Operators use the flat top of the control cabinet as a bench. They put wafers, carriers and heavy iron dressing gears down on it, often wet. It needs a soft, non-slip cover that protects both the work and the paint.

The top is painted sheet steel, 522 mm wide and 672 mm from front to rear. At the front it bends down at 45 degrees into the control panel, and the bend starts 1.7 mm behind that edge. The cover must lie wholly on the flat part and must not hang over the sides, as a door swings past one of them.

Expect water, slurry and some oil from hands and tools. It should wipe clean and stay put. One per machine, 25 machines a year.

This is a plain sheet of NBR rubber. It grips wet parts, gives under a wafer's edge, and withstands water and oil.

The outline is the cabinet's top less a small margin. It is 520 mm wide, so 1 mm of steel shows at each side. It is 668 mm long, which leaves 2 mm at front and rear. That keeps the front edge behind the start of the bend, where a glued sheet would begin to lift. The corners have a 3 mm radius, as sharp ones peel first.

At 3 mm it is thick enough to cushion a dressing gear that is set down, and thin enough to leave hardly a step at the edge. There are no holes or ribs to collect slurry.

The sheet is laser-cut, which needs no tool for 25 a year, and it is glued down over its whole face.

The model, in CadQuery:

```python
"""Top mat."""

import cadquery as cq

CAB_W = 522
CAB_FRONT = -345
CAB_REAR = 415
CAB_SLOPE = 88
MAT_T = 3

result = (
    cq.Workplane("XY")
    .rect(CAB_W - 2, CAB_REAR - CAB_FRONT - CAB_SLOPE - 4)
    .extrude(MAT_T)
    .edges("|Z")
    .fillet(3)
)
```
